A steel bracket hangs from the wall above each doorway and holds the stay of the open door. It has to pass in front of a door seal strip that stands up to 10.3 mm off the wall between 1945 and 2025 mm above the slab. Your part holds the bracket off the wall at its screws.

The bracket's plate is 76 mm wide, 60 mm of it flat between its bends. The timber post in the wall is 76 mm wide too, 66 mm of it flat between its rounded edges. Its screws are 5.5 mm, in two rows at 2080 and 2380 mm, each with one on the centreline and one 16 mm to either side. The same screws go through your part. In a 20 m/s gust the stay pulls at 1928 mm with 2.1 kN, square to the wall. One part goes under each row, at three doors: 360 a year.

The stay pulls below both rows, so the lower packer is pressed hardest: 2.1 kN × 452 / 300 = 3.2 kN. Plastic could creep under that and let the screws go slack, so I use 5052 aluminium plate.

Thickness is what matters. At 12 mm the bracket clears the seal strip by 1.7 mm. More would only add to the screws' free length.

The outline is 76 × 50 mm. The width matches plate and post. Over the post's flat 66 mm, the height spreads the force to about 1 MPa on the wood. Placed centrally on the lower row, the packer's edge is at 2055 mm, 30 mm above the strip.

The blank is laser cut with 3 mm corners. The three 6 mm holes are finished with a drill, because a laser leaves small holes in 12 mm plate tapered. Tumbling takes off the burrs.

The part in build123d (millimetres):

```python
"""Stay packer. The origin is at a row's middle screw, on the face that lies on the wall; y points up and z off the wall."""

from build123d import *

STUD_W = 76
BATTEN_END = 25
SCREW_HOLE = 6
HANGER_W = STUD_W
HANGER_ROW = (-16, 0, 16)
PACKER_T = 12
CUT = Mode.SUBTRACT


def oblong(x0, x1, y0, y1):
    """Corners counter-clockwise; the edges are bottom, right, top, left."""
    (x0, x1), (y0, y1) = sorted((x0, x1)), sorted((y0, y1))
    return [(x0, y0), (x1, y0), (x1, y1), (x0, y1)]


def outline(points, on=Plane.XY):
    """A sketch through corners (x, y) or (x, y, radius)."""
    if sum(a[0] * b[1] - b[0] * a[1] for a, b in zip(points, points[1:] + points[:1])) < 0:
        points = points[::-1]
    with BuildSketch(on) as sketch:
        Polygon(*[p[:2] for p in points], align=None)
        for x, y, radius in [p for p in points if len(p) == 3 and p[2]]:
            fillet(sketch.vertices().sort_by_distance((x, y))[0], radius)
    return sketch.sketch


def prism(points, z0, z1, on=Plane.XY, mode=Mode.ADD):
    extrude(outline(points, on.offset(z0)), z1 - z0, dir=on.z_dir, mode=mode)


def block(x0, x1, y0, y1, z0, z1, r=0, on=Plane.XY, mode=Mode.ADD):
    prism([(*p, r) for p in oblong(x0, x1, y0, y1)], z0, z1, on, mode)


def pad(w, h, z0, z1, r=0, at=(0, 0), on=Plane.XY, mode=Mode.ADD):
    block(at[0] - w / 2, at[0] + w / 2, at[1] - h / 2, at[1] + h / 2, z0, z1, r, on, mode)


def drill(places, d, depth, lead=0):
    """Holes down each place's z axis, begun lead above it."""
    if places:
        with Locations(*[place * Pos(0, 0, lead) for place in places]):
            Cylinder(d / 2, depth + lead, align=(Align.CENTER, Align.CENTER, Align.MAX), mode=CUT)


with BuildPart() as part:
    pad(HANGER_W, 2 * BATTEN_END, 0, PACKER_T, 3)
    drill([Pos(x, 0, PACKER_T) for x in HANGER_ROW], SCREW_HOLE, PACKER_T)

result = part.part
```
